Sauce, honey or cream is poured by bucket into a vessel on top of a filling machine and runs down by its own weight. Design the vessel; its connecting ferrule exists.

Datum: the ferrule's upper end, on the upright axis.

- Ferrule: 48 outside, 45 bore, stainless, to be welded on. It carries the whole vessel.
- At least 20 litres, up to 30 kg.
- Rim no higher than 500, and no more than 235 from the axis.
- A small air cylinder stands 118 from the axis and reaches up to 54.
- Under the ferrule sits a rotary valve that an air cylinder turns. Its rotor begins 62 below the datum, behind a 20 bore.
- People lean on the rim: allow 100 N sideways.
- Food contact, washed at every change of product: no crevices, and nothing that holds paste back.
- 300 a year.

A rolled cone and cylinder would have long seams inside, each to be ground smooth. Spinning makes the whole wall from one round blank, and 300 a year justifies the former it needs. The sheet is 1.2 mm 304, spun in two stages with an anneal between, and polished after the ferrule is on.

The cone is 222 high and rises at about 52 degrees from level, so paste slides to the outlet. It clears the air cylinder easily. Above it a straight wall, 392 across, runs up 130. Cone and wall hold 10 and 15.5 litres, and with the lip 26 in all. That much honey, at 1.4 kg a litre, weighs 36 kg, 6 more than allowed. So a fill line is etched inside once the wall is polished, 42 below the rim, where the vessel holds 21 litres, or 29 kg of honey. The rim is at 356, low enough for a bucket.

The bends at the top of the cone and under the lip have a 6 mm radius for wiping. The neck needs none. A cone that ended at the ferrule's outside, 48 across, would leave a level ledge 1.5 wide round the outlet, with a sharp corner at its foot, and hold paste back. So the cone runs straight down to 45 inside and is cut level there; its edge is 1.5 wide and meets the ferrule wall for wall. The lip flares to 410 and stiffens the edge.

The narrow neck is the weakest place. 100 N at the rim gives 35.6 N m there, about 18 MPa in a ring of 1.2 mm sheet, 45 inside.

The open top leaves a hazard: a hand reaches the outlet, and a finger the turning valve, 418 below the rim. A lift-off grid is asked of its designer, for people to pour through: 404 across, so that it lies in the flared lip, with square openings of 40 at most. Behind these, ISO 13857 wants 200 to a moving part. The designer of the controls is asked for a switch that stands on the machine beside the rim, wired in line with the door switch. While the grid is off, or the whole vessel, it cuts the current to the air valves, and these vent the valve's air cylinder. The model has neither grid nor switch yet, and the machine must not run without them.

CAD program (build123d, mm):

```python
"""Hopper. Once it is polished, a fill line is etched inside, 42 below the rim."""

from build123d import *

SKIN = 1.2
TOP_Z = 845
BASE_H = 60
STRAP_T = 3
BASE_Z = TOP_Z + STRAP_T + BASE_H
AXIS_H = 49
AXIS_Z = BASE_Z + AXIS_H
FERRULE_L = 21
GASKET_T = 2
HOPPER_JOINT = 65
HOPPER_D, HOPPER_TOP, HOPPER_SHOULDER, HOPPER_BEND, LIP_D, LIP_RISE, NECK_D, NECK_BORE = 392, 1400, 1266, 6, 410, 4, 48, 45
NECK_Z = AXIS_Z + HOPPER_JOINT + GASKET_T / 2 + FERRULE_L


def hopper_wall():
    """The inside of the hopper, from the hole in its neck to its flared lip."""
    bore, top = HOPPER_D / 2 - SKIN, HOPPER_TOP - NECK_Z
    with BuildLine() as wall:
        FilletPolyline((NECK_BORE / 2, 0), (bore, HOPPER_SHOULDER - NECK_Z), (bore, top - LIP_RISE), (LIP_D / 2, top), radius=HOPPER_BEND)
    return wall.wire()


wall = hopper_wall()
with BuildPart() as hopper:
    with BuildSketch(Plane.XZ):
        with BuildLine():
            add(wall)
            offset(amount=SKIN, side=Side.RIGHT)
        make_face()
        Rectangle(NECK_D, SKIN, align=(Align.MIN, Align.MAX), mode=Mode.SUBTRACT)  # cuts the cone's foot level, to meet the ferrule wall for wall
    revolve(axis=Axis.Z)

result = hopper.part
```
